A flat seal is wanted between the rear end of a servo motor and its encoder cover. Both faces are cast aluminium, 83 mm square, with arms 55 mm wide and the corners between them cut back to a circle of 81.4 mm. Inside, a turned metal ring 75 mm across stops the cover and fixes the gap at 0.8 mm. Four M3 screws pass through on an 85 mm circle, the first at 31° from horizontal.

It must keep out sprayed coolant and oil mist (IP65), next to a motor that runs hot, and survive the cover being taken off for service. Quantity: 20,000 a year.

The metal ring sets the gap, so the only way to choose the squeeze is the sheet's thickness. A 1 mm sheet in 0.8 mm is squeezed by a fifth. Nitrile rubber stands oil and coolant. The shape is flat, so it is cut from sheet with a steel-rule die, which costs far less than a mould.

The outline is the faces' 81.4 mm circle, with an ear 7 mm across round each screw hole. The hole is 77 mm, which leaves 1 mm beside the ring. Rubber keeps its volume, so when it is squeezed by a fifth it grows wider by a quarter, half to each side. It is 2.2 mm wide and spreads inward by 0.3 mm; at the ears it is at most 7.1 mm wide and spreads inward by at most 0.9 mm. Over the whole gasket the inner half of the spread covers about 80 mm², and the room beside the ring is 239 mm².

An outline that follows the faces would use all the width there is, but with a 75.8 mm hole the rubber would be up to 11.5 mm wide at the arms' corners. The inner half of its spread would cover about 196 mm², with only 95 mm² of room beside the ring, so rubber could be pinched under the metal stop and hold the cover off it. A 77 mm hole alone is not enough: at the arms' corners the rubber would still be 10.9 mm wide, and its inner half would spread by 1.4 mm. The screw holes are 3.4 mm, so the screws also hold the gasket in place while the cover goes on.

The model, in build123d:

```python
"""Cover gasket."""

import math
from build123d import *

GASKET_T = 1
GASKET_BULGE = 1  # room beside the metal land, for the widest rubber, at the ears
EAR_W = 7
EDGE_R = 1  # at the ears' feet
TIE_ANGLE = 31
CLEAR = {3: 3.4, 4: 4.5, 6: 6.6}
COVER_LAND_D = 75
COVER_RECESS_D = 81.4
COVER_PCD = 85


def polar(radius, angle):
    return radius * math.cos(math.radians(angle)), radius * math.sin(math.radians(angle))


def circle_of(pcd, count, angle=0):
    return [polar(pcd / 2, angle + 360 * k / count) for k in range(count)]


COVER_HOLES = circle_of(COVER_PCD, 4, TIE_ANGLE)


with BuildPart() as part:
    with BuildSketch() as sketch:
        Circle(COVER_RECESS_D / 2)
        with PolarLocations(COVER_PCD / 2 - 5, 4, TIE_ANGLE):  # ears round the screw holes
            SlotCenterToCenter(10, EAR_W)
        fillet([v for v in sketch.vertices() if abs(math.hypot(v.X, v.Y) - COVER_RECESS_D / 2) < 0.01 and abs(v.Y) > 0.01], EDGE_R)
        Circle(COVER_LAND_D / 2 + GASKET_BULGE, mode=Mode.SUBTRACT)
        with Locations(*COVER_HOLES):
            Circle(CLEAR[3] / 2, mode=Mode.SUBTRACT)
    extrude(amount=GASKET_T)

result = part.part
```
